Please design the long member that lies over each rail in the frame of a welding manipulator's car. Heights are from the floor, lengths from the member's middle.

The wheels are at ±975 mm, and their flanges reach up to 399 mm. Bearing plates hold each wheel and stand against the member's two sides, 76.2 mm either side of the rail's centreline. The deck lies on top at 583.8 mm. At both ends it meets a cross member of the same section, whose outer face is at ±1,215 mm; the corners must be closed against flux dust. Two inner beams butt against its inner side at -645 and +55 mm. The worst load is 35 kN down at the +55 mm beam.

It works indoors, and everything joined to it is weldable steel. We need 120 a year.

The bearing plates fix the width at 152.4 mm. Between wheel flange and deck there is 185 mm, so a stock box section 177.8 mm high fits and clears the flanges by 7 mm.

With 35 kN at 1,030 mm from one wheel and 920 mm from the other, the bending moment is 35 x 1.03 x 0.92 / 1.95 = 17 kN m. A 7.9 mm wall gives a section modulus of about 247 cm³, so the stress is 69 MPa. Mild steel S235 is enough, and it welds easily.

The beam is sawn to 2,430 mm along its outer face, with a 45° mitre at each end. The inner face is then 2,125 mm long. The mitres close the hollow ends against the cross members, so no caps are needed. There are no holes: everything else is welded to flat faces.

The model, in CadQuery:

```python
"""Side beam.

The origin is the middle of the beam, 494.9 mm above the floor. The outer face looks to +y.
"""

import cadquery as cq

CAR_TAIL = -920
CAR_NOSE = 1510
FRAME = (152.4, 177.8, 7.938)  # w, h, wall; corner radius: two walls
CAR_L = CAR_NOSE - CAR_TAIL


def rounded_bar(w, h, radius, half_length):
    return cq.Workplane("YZ").rect(w, h).extrude(half_length, both=True).edges("|X").fillet(radius)


def tube(size, half_length):
    w, h, wall = size
    outer = rounded_bar(w, h, 2 * wall, half_length)
    bore = rounded_bar(w - 2 * wall, h - 2 * wall, wall, half_length)
    return outer.cut(bore)


length = CAR_L
w, h, wall = FRAME

# 45 degree mitres at both ends, full length on the outer face
middle = (length - w) / 2
mitre = (
    cq.Workplane("XY")
    .polyline(
        [
            (-middle + w, -w),
            (middle - w, -w),
            (middle + w, w),
            (-middle - w, w),
        ]
    )
    .close()
    .extrude(h, both=True)
)

result = tube(FRAME, length).intersect(mitre)
```
